This is the floor of a small rover's body; mast, pack and boards stand on it, about 1.2 kg. Datum: the body's centre line and its cross tube; front is -y.

- Walls stand on it, outer faces at x = ±85, y = -132 and 156. Their M3 nuts: x = ±76.5, y = -110, -25, 55, 135.
- Mast foot at (0, -85): three M3 threads on a 21 mm radius, at 90°, 210° and 330°. An M5 nut in its middle is tightened from below.
- Battery straps: M3 nuts at x = ±42, y = -68 and -10.
- Sensor arm: M4 thread at (-54, -110).
- Posts with M3 studs 4 mm long: x = ±64, y = 25 and 145; also (45, -83) and (63, -117).
- Everything on top must come off without reaching underneath parts already fitted.
- Two a year, indoors.

All the neighbours stand on one plane, so the floor is a flat plate, laser-cut from 3 mm 6061 to 170 x 288 mm, flush with the walls. It weighs about 0.4 kg.

The thickness comes from the posts. Their M3 studs screw straight into the plate and get six turns of thread in 3 mm, so the boards need no loose nuts. Those six holes are drilled and tapped after cutting.

Everything else is held by screws from below into threads in the neighbour, so its holes are plain: 3.4 mm for M3 and 4.5 mm for the sensor arm. Nothing has to be held from above, where the walls and the pack are in the way. Under the mast a 14 mm opening lets a socket reach the M5 nut. The laser cuts all the plain holes with the outline, in one set-up.

CAD program (FreeCAD, mm):

```python
"""Floor plate."""

import math
import FreeCAD as App
import Part
from FreeCAD import Vector

MAST_Y = -85
CLEAR = {3: 3.4, 4: 4.5}
BODY_W, FRONT_Y, REAR_Y = 170, -132, 156
FLOOR_T = 3
RAIL_X = 76.5
RAIL_SCREWS_Y = (-110, -25, 55, 135)
LASER_X = -54
MAST_SCREW_R = 21
NUT_SEAT_D = 14
LASER_MOUNT_Y = -119
LASER_MOUNT = (32, 35, 18)
ARM_Y = LASER_MOUNT_Y + LASER_MOUNT[2] / 2
BATTERY_Y = -39
STRAP_X = 42
STRAP_SCREWS = 58
TRAY_Y, TRAY_POSTS = 85, (128, 120)
MODULES = {  # middle and screw holes of the bought boards
    "Charger": ((54, -100), [(-9, 17), (9, -17)]),
}


def square(a, b):
    """The four corners (+-a, +-b)."""
    return [(i * a, j * b) for i in (-1, 1) for j in (-1, 1)]


def polar(r, angle):
    return (r * math.cos(math.radians(angle)), r * math.sin(math.radians(angle)))


def pierce(spots, d):
    """Round openings through the floor."""
    return [Part.makeCylinder(d / 2, FLOOR_T + 2, Vector(x, y, -1)) for x, y in spots]


def mirrored(spots):
    return [(i * x, y) for x, y in spots for i in (-1, 1)]


RAIL_SPOTS = [(RAIL_X, y) for y in RAIL_SCREWS_Y]
MAST_SPOTS = [polar(MAST_SCREW_R, a) for a in (90, 210, 330)]
STRAP_SPOTS = mirrored([(STRAP_X, BATTERY_Y + j * STRAP_SCREWS / 2) for j in (-1, 1)])
TRAY_SPOTS = [(x, TRAY_Y + y) for x, y in square(TRAY_POSTS[0] / 2, TRAY_POSTS[1] / 2)]
MODULE_SPOTS = {name: [(at[0] + x, at[1] + y) for x, y in spots] for name, (at, spots) in MODULES.items()}

plate = Part.makeBox(BODY_W, REAR_Y - FRONT_Y, FLOOR_T, Vector(-BODY_W / 2, FRONT_Y, 0))
corners = [e for e in plate.Edges if e.BoundBox.ZLength > FLOOR_T / 2]
plate = plate.makeFillet(1.5, corners)

openings = pierce(mirrored(RAIL_SPOTS), CLEAR[3])
openings += pierce([(x, MAST_Y + y) for x, y in MAST_SPOTS] + STRAP_SPOTS, CLEAR[3])
openings += pierce([(0, MAST_Y)], NUT_SEAT_D)
openings += pierce([(LASER_X, ARM_Y)], CLEAR[4])
openings += pierce(TRAY_SPOTS + MODULE_SPOTS["Charger"], 3)  # tapped M3

result = plate.cut(Part.makeCompound(openings))
Part.show(result)
```
